This is the entering half of a small buckle that joins two 0.8 mm nylon lines in a toy arm, so that a child can part them and join them again. The receiving half has a gate 8.5 mm wide, with a roof 1.4 mm above the line's centre, from 1 to 4 mm behind the zero point; behind it a floor lies 1.6 mm below the line's centre, and the space over it is open above and 13 mm wide for fingers to reach in, up to a raised block, 6.4 mm wide, that holds the other line and starts 8.4 mm behind the zero point. It must hold a pull of 20 N along the line, let go when pinched, and be made 120,000 times a year.

Pinching to release means two arms that bend often, so the piece is moulded in acetal, which stays springy.

The two prongs are 8.1 mm across outside, which leaves about 0.2 mm a side in the gate. Each carries a barb that stands out 0.95 mm, so about 0.75 mm catches behind the gate. The prong is about 1.5 mm thick and 8.1 mm long from its root to the ledge. Passing the gate strains it by 1.5 x 1.5 x 0.75 / 8.1² = 2.6%, which acetal takes again and again. Beyond the barb the tips taper, to lead in and to give the fingers something to press.

The prongs are 2.7 mm high, with 0.1 mm of room below and 0.2 mm above. The body behind them holds the line in a groove with two 1.1 mm holes, which lock it without adding a loose part. Everything draws straight up and down, so the mould needs no slide.

The model, in build123d:

```python
"""Buckle plug."""

import math
from build123d import *

CUT = Mode.SUBTRACT
DRAFT = 1
PLAY = 0.2                      # running clearance between mouldings


def rect(x0, x1, y0, y1, r=0):
    return [(x0, y0, r), (x1, y0, r), (x1, y1, r), (x0, y1, r)]


def both_sides(points):
    """An outline from its half on one side of the X axis."""
    return [*points, *((p[0], -p[1], *p[2:]) for p in reversed(points) if p[1])]


def outline(points, grow=0, z=0):
    """A closed outline through corners (x, y) or (x, y, radius), moved outward by grow."""
    corners = [Vector(p[0], p[1], z) for p in points]
    hand = math.copysign(1, sum(a.cross(b).Z for a, b in zip(corners, corners[1:] + corners[:1])))
    arcs = []
    for k, here in enumerate(corners):
        a, b = (here - corners[k - 1]).normalized(), (corners[(k + 1) % len(corners)] - here).normalized()
        turn = math.atan2(a.cross(b).Z, a.dot(b))
        here += Vector(a.Y + b.Y, -a.X - b.X) * (hand * grow / (1 + a.dot(b)))
        r = points[k][2] if len(points[k]) > 2 else 0
        r = r and max(r + grow * math.copysign(1, turn * hand), 0.2)
        lead = r * math.tan(abs(turn) / 2)
        arcs.append((here - a * lead, here + (b - a).normalized() * (r / math.cos(turn / 2) - r) if r else None, here + b * lead))
    edges = []
    for (start, crown, end), after in zip(arcs, arcs[1:] + arcs[:1]):
        edges += [Edge.make_three_point_arc(start, crown, end)] if crown is not None else []
        edges.append(Edge.make_line(end, after[0]))
    return Wire(edges)


def stack(points, *levels):
    """A solid through one outline at levels (z, grow)."""
    return Solid.make_loft([outline(points, grow, z) for z, grow in levels], ruled=True)


def lean(height, draft=DRAFT):
    return abs(height) * math.tan(math.radians(draft))


def block(points, z0, z1, draft=DRAFT, edge=0, grow=0):
    """The outline stands at z0 and narrows toward z1, where its edge is rounded."""
    solid = stack(points, (z0, grow), (z1, grow - lean(z1 - z0, draft)))
    return solid.fillet(edge, solid.edges().filter_by_position(Axis.Z, z1 - 0.01, z1 + 0.01)) if edge else solid


def turned(*profile):
    """A profile (r, z) or (r, z, radius), revolved about Z."""
    return Solid.revolve(Plane.XZ * Face(outline(profile)), 360, Axis.Z)


def pin(d, z0, z1, draft=DRAFT, tip=0):
    """A round peg, boss or hole of diameter d at z0 that narrows toward z1, where it has a lead-in."""
    r, back = d / 2 - lean(z1 - z0, draft), math.copysign(tip, z1 - z0)
    return turned((0, z0), (d / 2, z0), *([(r, z1 - back), (r - tip, z1)] if tip else [(r, z1)]), (0, z1))


GATE, GATE_HALF = (-4, -1), 4.2
BUCKLE_Z = (-3.8, -1.6, 1.4, 2.6)       # the socket's underside, floor, roof and top


def line_groove():
    """Each half's line lies in this, and locks in two holes in its floor."""
    return block(rect(-20, 20, -0.6, 0.6), -0.5, 3, -DRAFT)


low, back, catch = BUCKLE_Z[1] + 0.1, GATE_HALF - 0.15, GATE[0] - 0.1
prong = [(4.5, back), (catch, back), (catch + 0.1, back + 0.95), (catch - 1.5, back + 0.95), (-8.2, back - 0.4), (-8.2, back - 1.3), (4.5, back - 1.5)]
with BuildPart() as part:
    add(block(prong, low, BUCKLE_Z[2] - PLAY, 0))
    mirror(about=Plane.XZ)
    add(block(both_sides([(16, 2.6, 1.5), (7, 2.6), (7, 4.4, 0.8), (4, 4.4, 0.8)]), low, 2.4, 2))
    add(line_groove(), mode=CUT)
    with Locations((13.5, 0), (10.5, 0)):
        add(pin(1.1, -4, 0, 0), mode=CUT)

result = part.part
```
